Joint pin for the lift linkage of a shelf-carrying robot. Eleven to a robot, 22,000 a year.

- Fixed side: an eye 20 mm thick, reamed to 20 mm, with an M6 set screw that bears on the pin and stops it turning.
- Moving side: a rod's eye with a bronze bush, 20 mm bore, 13 mm wide. It needs 0.8 mm of free play on each face.
- It goes in by hand from one side, must not walk out, and must come out again for service.
- Load: 2.6 kN in work, 3.75 kN for design, across the pin at the bush.
- At one joint an inductive switch with a range of 4 mm faces the pin's end, 5.5 mm from the fixed eye's outer face, and must see it.

The bush wants a hard, smooth partner, so the pin is 42CrMo4, turned, hardened and ground to 19.97 mm. That slips into the reamed eye by hand and still runs freely in the bronze.

- A head of 26 × 3 mm stops it at one end and a standard circlip at the other. The groove starts 34.7 mm from the head: 20 + 13 for the eyes, and 1.7 for the play.
- The head is also the switch's target. At 3 mm thick it leaves a gap of 2.5, well within the range of 4.
- The load acts 7.3 mm from the fixed eye's face: 3,750 × 7.3 / 782 mm³ = 35 MPa.
- A relief of 19.4 mm under the head lets the grinding wheel run out, and the far end has a 0.8 mm chamfer to find the bores.

The model, in CadQuery:

```python
"""Link pin."""

import cadquery as cq

LEVER_T = 20
PIN_D = 20
PIN_HEAD = (26, 3)
BUSH_FLANGE = 2
ROD_T = 11
SIDE_PLAY = 0.8
PIN_SHANK = PIN_D - 0.03  # 20 f7 slips into the fixed eye and runs in the bush
PIN_RELIEF = PIN_D - 0.6
PIN_TAIL = 4
PIN_EDGE = 0.8
CLIP_GROOVE = (19, 1.3)
EYE_W = ROD_T + BUSH_FLANGE


def groove(d, z0, z1):
    return cq.Workplane("XY", origin=(0, 0, z0)).circle(d / 2 + 10).circle(d / 2).extrude(z1 - z0)


PIN_PLAY = 2 * SIDE_PLAY + 0.1
LINK_GRIP = LEVER_T + EYE_W + PIN_PLAY

pin = (
    cq.Workplane("XY")
    .circle(PIN_HEAD[0] / 2)
    .extrude(-PIN_HEAD[1])
    .faces(">Z")
    .workplane()
    .circle(PIN_SHANK / 2)
    .extrude(LINK_GRIP + PIN_TAIL)
    .faces(">Z")
    .chamfer(PIN_EDGE)
    .cut(groove(CLIP_GROOVE[0], LINK_GRIP, LINK_GRIP + CLIP_GROOVE[1]))
    .cut(groove(PIN_RELIEF, 0, CLIP_GROOVE[1]))
)

result = pin
```
